On an upright gearbox shaft, a wheel's hub has to stay 53 mm above the inner ring of the ball bearing at the shaft's foot. The shaft between them is ground to 40.01 mm. The inner ring is 56 mm across its face, and beyond that diameter the bearing's standing parts begin; the hub's end face is about 80 mm across, round a 48 mm bore that a chamfer opens to 50 mm. The piece in between turns with the shaft at 26 rpm, under oil, and passes the weight of shaft and wheel, about 11 kg, down to the bearing. The gears are spur gears and give no thrust. One goes into each of 600 gearboxes a year.

Eleven kilograms on a steel ring is nothing, so fit and squareness decide this piece. It is a plain sleeve in S235, turned from thick-walled tube so that little has to be bored out.

The length is 53 mm, with both ends faced, since it sets the wheel's height. The outside is 54 mm: 1 mm inside the edge of the inner ring all round, so it can't touch the bearing's standing parts even when it sits off centre. At the top it bears on the hub in a ring 1.5 mm wide, from the hub's chamfer at 50 mm to its own at 53 mm, which is ample for 11 kg. The bore is 40.2 mm and slides over the ground journal without scoring it. All four edges have 0.5 mm chamfers, which keep burrs off the faces that locate the wheel. It is captive between hub and bearing and needs no fastening; the oil keeps it from rusting.

The model, in build123d:

```python
"""Slow spacer."""

from build123d import *

BEARINGS = {"6206": (30, 62, 16, 40.2), "6307": (35, 80, 21, 49.4), "6308": (40, 90, 23, 56), "6214": (70, 125, 24, 87),
            "NJ308": (40, 90, 23, 57.5), "NJ215": (75, 130, 25, 94)}  # ISO 15: bore, outside, width; the inner ring's outside
MIDDLE = dict(module=3, pinion=19, wheel=71, face=40, web=14, hub_d=84, hub_l=50, bore=48, keys=1, z=504)
BUSH_EDGE = 0.5
SLOW_BEARING = "6308"


def hub_span(stage):
    return stage["z"] - stage["hub_l"] / 2, stage["z"] + stage["hub_l"] / 2


SEAT_Z = 426


def half_section(points):
    """A section (radius, z) to revolve about Z."""
    with BuildSketch(Plane.XZ) as section:
        with BuildLine():
            Polyline(*points, close=True)
        make_face()
    return section.sketch


def ring_section(bore, outside, length, edge=BUSH_EDGE):
    """The section of a bush with its four edges broken."""
    a, b = bore / 2, outside / 2
    return half_section([(a + edge, 0), (b - edge, 0), (b, edge), (b, length - edge), (b - edge, length), (a + edge, length), (a, length - edge), (a, edge)])


bearing = SLOW_BEARING
length = hub_span(MIDDLE)[0] - SEAT_Z
play = 0.2

bore, _, _, shoulder = BEARINGS[bearing]
with BuildPart() as sleeve:
    revolve(ring_section(bore + play, round(shoulder) - 2, length), Axis.Z)

result = sleeve.part
```
